- The iron ring of an external rotor, turning at about 2,560 rpm round a two-pole stator. Datum: its lower end face.
- Stator: 68 h7 across, 30 mm long, 16 slots.
- Cage: aluminium at 23 % IACS, cast through the ring. It needs about 590 mm² of conductor in all, and joins at both ends.
- Fan wheel: its steel sleeve, bore 91.9 H7, is pushed on from above and grips from height 0.5 to 12.5. It passes 0.3 N m.
- Above the sleeve the rotor is painted before the wheel goes on.
- Bearings and seats leave a total run-out well under 0.1 mm.
- 50,000 rotors a year.

Sheets of 0.5 mm M400-50A are stamped and interlocked to 30 mm, the stator's length. Bore and outside are ground after casting, since casting leaves neither true.

The conductor is split into 30 slots of 5.8 × 4 mm with round ends: 30 × 19.8 = 594 mm². Thirty doesn't match the stator's 16. The slots are also skewed by 14°, a little more than their 12° pitch, which smooths the torque.

The bore is 68.6 mm, for a 0.3 mm air gap. The bridge between slot and bore is 0.7 mm. It is stamped at 0.8 mm, more than one and a half sheets, and 0.1 mm is ground off.

The lowest 13 mm is ground to 92 mm and gives the sleeve 0.1 mm of interference. Above it the ring is 91.7 mm, so the sleeve passes with room for paint.

CAD program (build123d, mm):

```python
"""Rotor core."""

from build123d import *

STACK = 30
ROTOR_R = 46
COLLAR_R = 48
BARS, BAR_R, BAR, SKEW = 30, 37, (5.8, 4), 14  # the cage's bars, which fill the slots, are sized for an alloy of 23 % IACS
HUB_SEAT_H, PAINTED_R = 13, 45.85  # above its seat the fan wheel's sleeve clears the core's paint
STATOR_R = 34
AIR_GAP = 0.3
BORE_R = STATOR_R + AIR_GAP


def turned(points):
    """The solid of revolution of an outline of (radius, height)."""
    with BuildPart() as body:
        with BuildSketch(Plane.XZ):
            with BuildLine():
                Polyline(points, close=True)
            make_face()
        revolve()
    return body.part


def tube(bore, outside, length):
    return turned([(bore / 2, 0), (outside / 2, 0), (outside / 2, length), (bore / 2, length)])


def cage_bar():
    """One skewed bar of the squirrel cage."""
    with BuildSketch() as bar_section:
        with Locations((BAR_R, 0)):
            SlotOverall(*BAR, rotation=90)
    return Solid.extrude_linear_with_rotation(bar_section.face(), (0, 0, 0), (0, 0, STACK), SKEW)


stock = 0.0

with BuildPart() as core:
    add(tube(2 * (BORE_R - stock), 2 * (ROTOR_R + stock), STACK))
    if not stock:
        with Locations((0, 0, HUB_SEAT_H)):
            add(tube(2 * PAINTED_R, 2 * COLLAR_R, STACK), mode=Mode.SUBTRACT)
    with PolarLocations(0, BARS):
        add(cage_bar(), mode=Mode.SUBTRACT)

result = core.part
```
